In a 36 V battery pack, groups of three parallel cells are joined in series. This part links one group to the next: six 18650 cell ends in two rows of three, all at a pitch of 20 mm. One row shows flat can bottoms, the other raised caps 6.6 mm across that stand 1.2 mm above the can's rim.

It is resistance welded to every cell with two spots, one on each side of the cell's middle, and carries 11 A at most from row to row. With the rows' common middle as datum, neighbouring links begin 24 mm away across the rows and 33 mm away along them, and at least 5 mm of air must stay free. A foam pad presses lightly on top. The pack is closed and dry but shaken by driving. Eight go into each pack, 240,000 a year.

At 240,000 a year a flat stamping is the obvious form. Nickel silver welds well, because its resistance makes the heat at the spot, and it doesn't rust.

The sheet is 0.3 mm thick, 32 x 54 mm, with 2 mm corners. It reaches 6 mm past the outer cell middles across the rows and 7 along them, enough for the weld spots, and leaves 8 and 6 mm of air to its neighbours. Current crosses a section of 54 x 0.3 mm between the rows: 11 A over 16.2 mm² is 0.7 A/mm², so it stays cool.

Over each cell a slot 1 mm wide and 7 long parts the two weld spots. Without it much of the welding current would run straight through the sheet from one electrode to the other. The slot is longer than the 6.6 mm cap, so the spots are parted across its full width.

The model, in build123d:

```python
"""Cell strap."""

import math
from build123d import *

def oblong(w, h, r, u=0, v=0):
    """Outlines are lists of corners (u, v, radius); this one is w by h about u, v."""
    return [(u + a * w / 2, v + b * h / 2, r) for a, b in ((1, -1), (1, 1), (-1, 1), (-1, -1))]


CELL_PITCH = 20
STRAP_T = 0.3
STRAP_LAP = 12


def outline(corners, inset=0, z=0):
    """A closed wire through corners, each rounded by its radius, and drawn in by inset."""
    spots = [Vector(c[0], c[1], z) for c in corners]
    hand = math.copysign(1, sum(a.X * b.Y - b.X * a.Y for a, b in zip(spots, spots[1:] + spots[:1])))
    bends = []
    for k, spot in enumerate(spots):
        come, go = (spot - spots[k - 1]).normalized(), (spots[(k + 1) % len(spots)] - spot).normalized()
        turn = math.atan2(come.cross(go).Z, come.dot(go))
        left = Vector(0, 0, 1).cross(come + go).normalized()
        spot = spot + left * (hand * inset / math.cos(turn / 2))
        r = corners[k][2] if len(corners[k]) > 2 else 0
        r = r and max(r - inset * hand * math.copysign(1, turn), 0.2)
        reach = r * abs(math.tan(turn / 2))
        bends.append((spot - come * reach, spot + left * math.copysign(r / math.cos(turn / 2) - r, turn), spot + go * reach))
    edges = []
    for (a, m, b), after in zip(bends, bends[1:] + bends[:1]):
        edges += [Edge.make_three_point_arc(a, m, b)] if (a - b).length > 1e-6 else []
        edges += [Edge.make_line(b, after[0])] if (b - after[0]).length > 1e-6 else []
    return Wire(edges)


def grid(across_, along):
    return [((i - (across_ - 1) / 2) * CELL_PITCH, (k - (along - 1) / 2) * CELL_PITCH) for i in range(across_) for k in range(along)]


def strap_holes(across_, along):
    """Slots (from, to, width) that part the weld spots over each cell."""
    return [((x, y - 3), (x, y + 3), 1) for x, y in grid(across_, along)]


def strap_outline(across_, along):
    return oblong((across_ - 1) * CELL_PITCH + STRAP_LAP, (along - 1) * CELL_PITCH + STRAP_LAP + 2, 2)


across_ = 2
along = 3

with BuildPart() as sheet:
    extrude(Face(outline(strap_outline(across_, along))), amount=STRAP_T, dir=(0, 0, 1))
    with BuildSketch():
        for a, b, w in strap_holes(across_, along):
            SlotCenterPoint(((a[0] + b[0]) / 2, (a[1] + b[1]) / 2), b, w)
    extrude(amount=STRAP_T, mode=Mode.SUBTRACT)

result = sheet.part
```
